Between a gear motor and the wheel of a small cargo vehicle, this part drives a 60-tooth gear of module 2, 20 degree pressure angle and 11 mm face width, on a shaft 80 mm away. It sits on a 14 mm shaft with a 5 x 5 mm key, between a shoulder and a circlip 12 mm apart. Peak torque is 19 N m in both directions at up to 400 rpm, in grease that is never changed; make 300 a year.

Centre distance and module give 2 x 80 / 2 = 80 teeth for the pair, so 20 remain for this one. That is above the 17 at which 20 degree teeth begin to be undercut.

At 19 N m the tooth force is 19 / 0.020 = 950 N. Over the 11 mm in mesh the root stress is about 950 / (11 x 2 x 0.32) = 135 MPa, which is modest. Wear matters more, since every tooth here meets the gear three times as often as the gear's own teeth do. So it is hobbed from 16MnCr5 and case-hardened, and the bore is ground afterwards to remove the distortion.

It fills the 12 mm on the shaft and overlaps the gear by 0.5 mm at each side, so a small error in position costs no contact. Above the keyway 8.2 mm of steel is left below the tooth roots. The teeth are thinned by 0.1 mm for backlash.

The part in build123d (millimetres):

```python
"""Pinion."""

import math
from build123d import *

MODULE = 2
PINION_TEETH = 20
BACKLASH = 0.1


def polar(r, angle, centre=(0, 0)):
    return (centre[0] + r * math.cos(math.radians(angle)), centre[1] + r * math.sin(math.radians(angle)))


OUTPUT_D = 14
OUTPUT_KEY = 5
OUTPUT_KEYWAY = 2.3
PINION_W = 12
KEYWAY_R = 0.5
SLIP = 0.02
EDGE = 0.5


def turned(*section):
    """A half section of (diameter, z) corners, revolved about z."""
    with BuildPart() as piece:
        with BuildSketch(Plane.XZ):
            with BuildLine():
                Polyline(*[(d / 2, z) for d, z in section], close=True)
            make_face()
        revolve(axis=Axis.Z)
    return piece.part


def chamfered_bore(d, length):
    return turned((0, 0), (d + 2 * EDGE, 0), (d, EDGE), (d, length - EDGE), (d + 2 * EDGE, length), (0, length))


def keyway(w, to, length):
    """A broached keyway toward +x."""
    with BuildPart() as slot:
        Box(to, w, length, align=(Align.MIN, Align.CENTER, Align.MIN))
        fillet(slot.edges().filter_by(Axis.Z), KEYWAY_R)
    return slot.part


def spur(teeth):
    """Involute teeth of 20 degrees, the first on +x."""
    pitch = MODULE * teeth / 2
    base, root, tip = pitch * math.cos(math.radians(20)), pitch - 1.25 * MODULE, pitch + MODULE

    def half_tooth(r):
        rolled = [math.tan(a) - a for a in (math.radians(20), math.acos(base / max(r, base)))]
        return math.degrees((math.pi * MODULE / 2 - BACKLASH) / (2 * pitch) + rolled[0] - rolled[1])

    start = max(base, root)
    with BuildSketch() as sketch:
        with BuildLine():
            for k in range(teeth):
                at = 360 * k / teeth
                for s in (-1, 1):
                    ThreePointArc(*[polar(r, at + s * half_tooth(r)) for r in (start, (start + tip) / 2, tip)])
                    if root < base:
                        Line(*[polar(r, at + s * half_tooth(root)) for r in (root, base)])
                RadiusArc(polar(tip, at - half_tooth(tip)), polar(tip, at + half_tooth(tip)), -tip)
                RadiusArc(polar(root, at + half_tooth(root)), polar(root, at + 360 / teeth - half_tooth(root)), -root)
        make_face()
    return sketch.sketch


with BuildPart() as pinion:
    extrude(spur(PINION_TEETH), amount=PINION_W, dir=(0, 0, 1))
    add(chamfered_bore(OUTPUT_D + SLIP, PINION_W), mode=Mode.SUBTRACT)
    add(keyway(OUTPUT_KEY, OUTPUT_D / 2 + OUTPUT_KEYWAY, PINION_W), mode=Mode.SUBTRACT)  # DIN 6885 5 x 5

result = pinion.part
```
